Holds a washable mop cloth under a robot's rear drawer and wets it. Datum: robot's centre, y rearward, z up from the floor.

- Cloth: 4.4 thick, 264 wide at y = 94, ending at y = 169. Its front edge is at y = 69.5, with an ear on each side, 92 to 124 from the middle, that reaches y = 54. It must press on the floor. Four hook tapes hold it, each 40 × 12 and 1 thick, glued under the plate at (±100, 85), (0, 115) and (0, 155).
- Drawer's underside: z = 12.2, floor 2 thick. Slots 5.6 × 2.4 at (±12, 154) and (−14.4, 136.6); round holes 5.4 across, 4 deep, at (−50, 84) and (30, 84).
- Drawer's front: two ledges 8 wide at x = ±56, front edge y = 71.7, top z = 18.
- Chassis beside and ahead of the drawer: z = 10, to be cleared. Openings of 10 × 5.5 at (±56, 71.6), up to z = 21.2, leave room for hooks.
- Roller guard ahead, from x = −80 to 91: ends at y = 59.5, and at y = 69.4 between x = −32 and 34.
- Water drips at (13, 141), 5 ml a minute, and must reach the cloth's whole width.
- Drag about 5 N; removed by hand.
- Moulds may have no lifters. 100,000 a year.

The cloth is 4.4 mm thick, so the plate's face lies 4 mm above the floor and presses it down. The plate is 1.8 mm of ABS, moulded, with a rim and ribs up to z = 8.8 that clear the chassis by 1.2 mm.

Water falls into a channel that leads to a gutter 156 mm wide. Four holes of 0.5 mm feed the cloth, which has to draw the water out to its edges by itself. Wide holes wouldn't share the water out: one of 1.6 mm at x = 25, the nearest to the drip, would pass all 5 ml a minute under 0.25 mm of water, and the others would get little. To pass a quarter of the water, each hole of 0.5 mm needs a head of about 3.7 mm, of which its own length gives 1.8, so that the water stands nearly 2 mm deep in the gutter, which is 3 mm deep, and reaches them all. At 0.6 mm the length alone would give enough head, and the gutter would stay almost empty. A dry cloth also sucks at the nearest hole, which this sum leaves out, so the spread must be tried on a sample first.

Two studs of 5.1 mm sit in the drawer's round holes and limit how far the drag can bend the snaps. Two square hooks on forward lips of the plate hang on the front ledges. Three clips at the rear have 45° ramps, and a pull frees them. The carrier then tilts off the hooks. For this the studs are only 2 mm high and taper by 25° a side, and they are out of their holes after 12°. Straight studs 3.6 mm high would jam after 3°, and the hooks would have to bend by 1.1 mm at each removal. The drawer comes out of the robot first, as the plate's ears meet the chassis after 5° of tilt.

Each barb has a window in the plate beneath it, through which the mould forms it without a lifter.

CAD program (CadQuery, mm):

```python
"""Mop carrier."""

import math

import cadquery as cq

DRAFT = 0.6
WALL = 2
GUARD = (-80, 91, 2.6, 59.5)
HOOK_W = 8
HOOK_LEAN = 0.15
BARB = 0.6
BIN_R = 161.6
BIN_Z = 12.2
PUMP_AT = (-2, 141)
DRAIN_X = 13
CLIP_Y, CLIP_W, STUD_D, STUDS = 154, 5, 5.1, [(-50, 84), (30, 84)]
CLIPS = [(-12, CLIP_Y), (12, CLIP_Y), (-14.4, 136.6)]  # they pass the slots in the drawer's floor
MOP_HOOK_XS, MOP_HOOK_Y, MOP_LIP_Z = (-56, 56), 71.6, 18  # hooks on the drawer's front, which carry the mop's weight
PAD_FRONT = 69.5
PAD_EAR = (92, 124, 54)
PAD_WIDE = (132, 94)
PAD_REAR = 169
PAD_INSET = 4
GUTTER_Y = 97
DRIPS = [(-75, 0.5), (-25, 0.5), (25, 0.5), (75, 0.5)]  # so fine that the gutter fills and feeds them all
CARRIER_Z, CARRIER_TOP = 4, 9.5  # lower than the pad is thick, so it presses the pad on the floor


def outline(*corners):
    """A polygon; a third number rounds that corner."""
    face = cq.Face.makeFromWires(cq.Wire.makePolygon([cq.Vector(c[0], c[1], 0) for c in corners], close=True))
    for c in corners:
        if len(c) > 2 and c[2]:
            at = cq.Vector(c[0], c[1], 0)
            corner = min(face.Vertices(), key=lambda v: (v.Center() - at).Length)
            face = face.fillet2D(c[2], [corner])
    return face.outerWire()


def level(z, x=0, y=0):
    return cq.Workplane("XY", origin=(x, y, z))


def plan(inset, a, b, draft=0):
    """The carrier's plan, made smaller by inset, from level a to level b; it narrows on the way."""
    (inner, outer, tip), (wide, wide_y) = PAD_EAR, PAD_WIDE
    by = PAD_INSET + inset

    # front and flanks, which run on past the round rear
    end_y = PAD_REAR + 10
    end_x = outer + (wide - outer) * (end_y - tip) / (wide_y - tip)
    half = [(inner - 4, PAD_FRONT, 2), (inner, tip, 0), (outer, tip, 5 if by < 5 else 0), (end_x, end_y, 0)]
    front = outline(*half, *[(-x, y, r) for x, y, r in half[::-1]]).offset2D(-by, "arc")[0]
    body = cq.Workplane(obj=front).toPending().extrude(b - a, taper=draft).translate((0, 0, a))

    # the pad's rear and the bin's wall
    rise = PAD_REAR - wide_y
    rear_r = (wide**2 + rise**2) / (2 * rise)
    rear = level(a, 0, PAD_REAR - rear_r).circle(rear_r - by).extrude(b - a, taper=draft)
    wall = level(a).circle(BIN_R - inset).extrude(b - a, taper=draft)
    return body.intersect(rear).intersect(wall)


def gutter(grow, a, b, draft=0):
    y1 = PUMP_AT[1] + 3
    along = cq.Sketch().rect(156 + 2 * grow, 4 + 2 * grow).vertices().fillet(1)
    drain = cq.Sketch().rect(6 + 2 * grow, y1 - GUTTER_Y + 2 * grow).vertices().fillet(1)
    return (
        level(a, 0, GUTTER_Y).placeSketch(along).extrude(b - a, taper=draft)
        .union(level(a, DRAIN_X, (GUTTER_Y + y1) / 2).placeSketch(drain).extrude(b - a, taper=draft))
    )


def hook(at, z0, z1, width=HOOK_W, lean=0, t=1.5, barb=BARB, ramp=False):
    """A snap arm whose barb points to the rear and catches at z1; at is (middle of its width, its face). With a ramp of 45 degrees, a pull frees it."""
    x, y = at
    tip = z1 + barb * ramp
    profile = [
        (y - t - lean, z0),
        (y - lean, z0),
        (y, z1),
        (y + barb, tip),
        (y + barb, tip + 0.5),
        (y - 0.4, tip + 2.2),
        (y - t + 0.1, tip + 2.2),
    ]
    arm = cq.Workplane("YZ", origin=(x - width, 0, 0)).polyline(profile).close().extrude(2 * width)
    return arm.intersect(level(z0, x, y).rect(width, 20).extrude(tip + 3 - z0, taper=DRAFT))


BIN_FLOOR = BIN_Z + WALL

face = CARRIER_Z + 1.8
rib_top = CARRIER_TOP - 0.7

# floor, with lips at the front
lip_y = GUARD[3] + 2
lip = (
    cq.Workplane(obj=outline((36, lip_y, 1), (88, lip_y, 4), (93, PAD_FRONT + 6), (36, PAD_FRONT + 6)))
    .toPending()
    .extrude(face - CARRIER_Z)
    .translate((0, 0, CARRIER_Z))
)
carrier = plan(0, CARRIER_Z, face).union(lip).union(lip.mirror("YZ"))

# rim
widening = (rib_top - face) * math.tan(math.radians(1))
rim = plan(0, face, rib_top, 1).cut(plan(1.5 - widening, rib_top, face, 1))
carrier = carrier.union(rim)

# ribs
for x, y in ((-102, 122.5), (-50, 152), (-20, 158), (50, 152), (102, 122.5)):
    y0 = PAD_FRONT + 4.5
    carrier = carrier.union(level(face, x, (y0 + y) / 2).rect(1.4, y - y0).extrude(rib_top - face, taper=1))

# gutter
carrier = carrier.union(gutter(1.5, face, rib_top, 1)).cut(gutter(0, face, CARRIER_TOP))
for x, d in DRIPS:
    carrier = carrier.cut(level(CARRIER_Z, x, GUTTER_Y).circle(d / 2).extrude(face - CARRIER_Z))

# studs
for x, y in STUDS:
    carrier = (
        carrier.union(level(face, x, y).circle(7 / 2).extrude(BIN_Z - face, taper=1))
        .union(level(BIN_Z, x, y).circle(STUD_D / 2).extrude(2, taper=25))  # low and tapered, so that they tilt out of the drawer's holes
        .cut(level(CARRIER_Z, x, y).circle(2.6 / 2).extrude(BIN_Z - CARRIER_Z, taper=1))
    )
carrier = carrier.union(level(face, 0, CLIP_Y).rect(8, 1.6).extrude(BIN_Z - face, taper=1))

# clip windows
windows = [(x, y + 1.9, CLIP_W + 0.6) for x, y in CLIPS]
windows += [(x, MOP_HOOK_Y - HOOK_LEAN + 0.8, HOOK_W + 0.6) for x in MOP_HOOK_XS]
for x, y, w in windows:
    carrier = carrier.cut(level(CARRIER_Z, x, y).rect(w, 1.6).extrude(face - CARRIER_Z))

for x, y in CLIPS:
    carrier = carrier.union(hook((x, y + 1.1), face, BIN_FLOOR - 0.05, CLIP_W, t=1.4, ramp=True))
for x in MOP_HOOK_XS:  # square hooks: the carrier is unclipped at the rear, and tilted off them
    carrier = carrier.union(hook((x, MOP_HOOK_Y), face, MOP_LIP_Z + 0.05, lean=HOOK_LEAN, t=1.5, barb=0.8))

result = carrier
```
